- Holds the front edge of a quilt, in a frame whose opening is set between 1,850 and 2,510 mm wide.
- Left end: butts against a fixed side member, joined by a flat plate on top. Its tapping screws are 18 and 45 mm from this end, 12 mm ahead of the centreline.
- Right: a sliding side bar, whose face is 1,910 mm from the left end when narrowest. Its bracket fills the last 50 mm.
- The sliding bar carries an arm, 53 x 23 mm and 1,300 mm long, that must telescope with this part. The arm has a groove along its top, 7 mm wide and 6 mm deep.
- Ten clips on top, every 190 mm from 120 mm, each on a 4.2 x 9.5 tapping screw through a 1.5 mm base.
- Load about 70 N, spread along it. A table passes 8 mm below.
- 200 a year.

The arm has to slide inside, so a tube is the obvious form. Stock 60 x 30 x 3 mm aluminium has a 54 x 24 mm hollow, which leaves the arm 0.5 mm on every side.

The length follows from the narrowest setting: 1,910 less 50 for the bracket is 1,860 mm. At the widest setting the arm bridges the rest.

Sag matters, because the table passes 8 mm below. At the widest setting the span is 1,910 + 660 = 2,570 mm. If all of it were this tube, 70 N would bend it 5 × 70 × 2,570³ / (384 × 70,000 × 72,800) = 3.0 mm. The tube itself weighs 2.5 kg, the arm 1.6 kg and the clips 0.8 kg, another 48 N, which makes it 3.0 × 118 / 70 = 5.1 mm and leaves 2.9 mm of the gap. The slimmer arm and its play add to the sag, so the gap must be checked at full width.

The clips' screws cut their own thread in the 3 mm wall, in 3.3 mm pilot holes. Their tips reach 5 mm into the hollow and run in the arm's groove. The tube is sawn and drilled in a jig. Its aluminium is left bare, so whether it marks the quilt must be tested.

CAD program (CadQuery, mm):

```python
"""Front clamp bar. Its left end lies at x = -1290, its centreline at y = 0, and its front faces -Y."""

import cadquery as cq

NEAR, FAR = (-1, 1)  # left and right, seen from the front
TAPPING_PILOT = 3.3  # for 4.2 tapping screws
BAR_WALL = 3
SIDE_X = 1365
SIDE_W = 30
MID_X = 640
MID_W = 40
ALU_W = 60
ALU_H = 30
ALU_R = 1
ALU_X = {NEAR: -SIDE_X + (SIDE_W + ALU_W) / 2, FAR: MID_X - (MID_W + ALU_W) / 2}
ALU_ENDS = (ALU_X[NEAR] + ALU_W / 2, ALU_X[FAR] - ALU_W / 2)
CLIP_PITCH = 190
CLIPS_X = range(-1170, 541, CLIP_PITCH)
CORNER_SCREWS = ((-12, -12), (-12, 45), (48, -12), (75, -12))
ANGLE_FOOT = 50
SLIDER_ENDS = {-1: MID_X - MID_W / 2, 1: ALU_ENDS[1]}


def cross_clips(end):
    return [x for x in CLIPS_X if x < SLIDER_ENDS[end] - ANGLE_FOOT]


end = -1
length = SLIDER_ENDS[end] - ANGLE_FOOT - ALU_ENDS[0]

section = cq.Workplane("YZ", origin=(ALU_ENDS[0], 0, 0))
bore = section.rect(ALU_W - 2 * BAR_WALL, ALU_H - 2 * BAR_WALL).extrude(length)
bar = section.rect(ALU_W, ALU_H).extrude(length).edges("|X").fillet(ALU_R).cut(bore)

screws = [(x, 0) for x in cross_clips(end)]
screws += [(ALU_X[NEAR] + x, d) for x, d in CORNER_SCREWS[2:]]
holes = (
    cq.Workplane("XY", origin=(0, 0, ALU_H / 2))
    .pushPoints(screws)
    .circle(TAPPING_PILOT / 2)
    .extrude(-BAR_WALL)
)

result = bar.cut(holes)
```
